- Shifts a spinning roller along its shaft to change the ratio of a prosthetic elbow's drive.
- Datum: roller shaft axis; x toward the drive disc, y up.
- The roller is hardened steel and turns at up to 7,200 rpm. It has a groove 2.6 mm wide with a 9 mm neck, between the 20 mm roller and an 11.6 mm collar.
- A servo's M2.5 lead screw runs parallel to the shaft at (-1.8, 11.9). It gives 120 N, 160 at its peak. The servo's round body is 12 mm across on the same axis; at one end of the stroke its face is 1.2 mm from the groove, on the collar's side.
- A fixed 3 mm ground rod runs parallel at (7.0, 10.5).
- The disc's face is at x 10.0 and must not be touched.
- Stroke 17.7 mm. Shifting takes 70 N, and 125 at one end.
- Grease. It must go on to the roller from the side.
- One per arm, 300 arms a year.

It rubs on hardened steel at speed and carries a moving thread, so it is milled from brass C360, which runs on steel in grease without a separate bush or nut.

The plate is 2.5 mm thick, 0.1 mm less than the groove. Its open slot is 9.4 mm wide with a round end on the shaft's axis, and the prongs reach 2 mm past that axis. It slips over the neck from above and has 0.2 mm of play a side.

The screw pushes 12 mm away from the roller and so tries to tilt the plate. A boss 11 mm long on the rod resists that: at 125 N the couple is 1.5 N m, or about 136 N at each end of the bore.

The boss is only 5.2 mm across, because its edge comes within 0.4 mm of the disc and, where it passes the servo's body, within 0.3 mm of that. The lead screw's thread is tapped straight through the plate, 5.6 turns.

The part in FreeCAD (millimetres):

```python
"""Fork. The origin is on the elbow's axis, and the roller shaft's axis is at ROLLER_AT, (115.8, 4.7); z runs along the shaft, from the plate's face next to the roller.
The disc presses on the roller with 240 N. Shifting against that takes 70 N, and 125 where the roller climbs back up a ramp at the disc's rim."""

import math
import FreeCAD as App
import Part
from FreeCAD import Vector


def polar(r, angle, centre=(0, 0)):
    return centre[0] + r * math.cos(math.radians(angle)), centre[1] + r * math.sin(math.radians(angle))


def centres(a, b):
    return a[0] * (a[1] + b[1]) / 2


RUN = 0.05
# Gears: module, teeth
DRUM_GEAR, DRUM_PINION = (0.6, 54), (0.6, 13)
SECOND_GEAR, MID_PINION, MID_GEAR, ROLLER_PINION = (0.5, 59), (0.5, 12), (0.5, 54), (0.5, 15)
DRUM_AT = (70, -19)
SECOND_AT = polar(centres(DRUM_GEAR, DRUM_PINION), 53.5, DRUM_AT)
FIRST_AT = polar(centres(SECOND_GEAR, MID_PINION), 20, SECOND_AT)
ROLLER_AT = polar(centres(MID_GEAR, ROLLER_PINION), 5, FIRST_AT)
ROLLER_NECK = 9
FORK_T = 2.5
FORK_BOSS = 11
SERVO_AT = (114, 16.6)
SERVO = (12, 18, 2.5)
GUIDE_AT = (122.8, 15.2)
GUIDE_D = 3


def rod(d, start, end, at=(0, 0)):
    return Part.makeCylinder(d / 2, end - start, Vector(*at, start))


(x, y), half, top = ROLLER_AT, ROLLER_NECK / 2 + 2.6, SERVO_AT[1] + 3

# Plate
corners = [(x - half, y - 2), (x + half, y - 2), (x + half, GUIDE_AT[1]), (SERVO_AT[0] + 3, top), (x - half, top)]
outline = Part.makePolygon([Vector(*c, 0) for c in corners + corners[:1]])
plate = Part.Face(outline).extrude(Vector(0, 0, FORK_T))
upright = [e for e in plate.Edges if abs(e.CenterOfMass.z - FORK_T / 2) < 0.01]
plate = plate.makeFillet(1, upright)

# Slot for the roller's neck, open at the bottom
r = (ROLLER_NECK + 0.4) / 2
end = Part.Arc(Vector(x + r, y, 0), Vector(x, y + r, 0), Vector(x - r, y, 0)).toShape()
sides = Part.makePolygon([Vector(x - r, y, 0), Vector(x - r, y - 10, 0), Vector(x + r, y - 10, 0), Vector(x + r, y, 0)])
slot = Part.Face(Part.Wire([end] + sides.Edges)).extrude(Vector(0, 0, FORK_T))

fork = plate.cut(slot).fuse(rod(GUIDE_D + 2.2, 0, FORK_BOSS, GUIDE_AT)).removeSplitter()

# A thread stands at its major diameter
fork = fork.cut(rod(GUIDE_D + RUN, 0, FORK_BOSS, GUIDE_AT))
fork = fork.cut(rod(SERVO[2], 0, FORK_T, SERVO_AT))

result = fork.removeSplitter()
Part.show(result)
```
